Design the plate that carries the hand pump of a hydraulic floor jack. It spans the frame near the rear.

- The frame's two side plates have inner faces 144.12 mm apart.
- The pump is an iron block, 72 mm long and 95.25 mm wide, with its flat underside 20.5 mm above the ground. Nothing may hang lower than 8 mm above the ground.
- Four M8 threads, 18 mm deep, open in that underside: 32 and 62 mm behind the block's front face, 36 mm either side of the centre line.
- Each pump stroke pushes the block forward with 10.1 kN, 27 mm above its underside.
- The pump must come out for service toward the rear, with its screws reached from below.
- Oily workshop floor; 2,000 plates a year.

The thrust has to reach both side plates, so the plate fills the whole 144.12 mm between them and is welded in. It is S355, 9.53 mm thick, laser cut, then drilled and countersunk. Its underside is 11 mm above the ground.

Four 9 mm holes match the block's threads. Their 18 mm countersinks open downward, so the screw heads stay flush and cannot catch on the floor.

The plate is 58 mm long. It reaches 14 mm beyond each row of screws, which leaves 5 mm of metal outside the countersinks. It need not cover the block's whole underside.

The thrust also tips the block forward by 10.1 kN × 27 mm = 273 N·m. About the plate's front edge, this pulls each rear screw with roughly 2.8 kN, which is light for an M8. Nothing but the screws locates the block, so they must be tightened evenly.

CAD program (CadQuery, mm):

```python
"""Floor plate."""

import cadquery as cq

SIDE = 7.94
THICK = 9.53
HALF = 80
INNER = HALF - SIDE
FLOOR_X = (762, 820)
BLOCK_X = 744
BLOCK_SCREWS = [(x, y) for x in (32, 62) for y in (-36, 36)]

# screws enter from the underside
underside = cq.Plane(origin=(0, 0, 0), xDir=(1, 0, 0), normal=(0, 0, -1))

result = (
    cq.Workplane("XY", origin=(FLOOR_X[0] - BLOCK_X, 0, 0))
    .box(FLOOR_X[1] - FLOOR_X[0], 2 * INNER, THICK, centered=(False, True, False))
    .copyWorkplane(cq.Workplane(underside))
    .pushPoints(BLOCK_SCREWS)
    .cskHole(9, 18, 90)
)
```
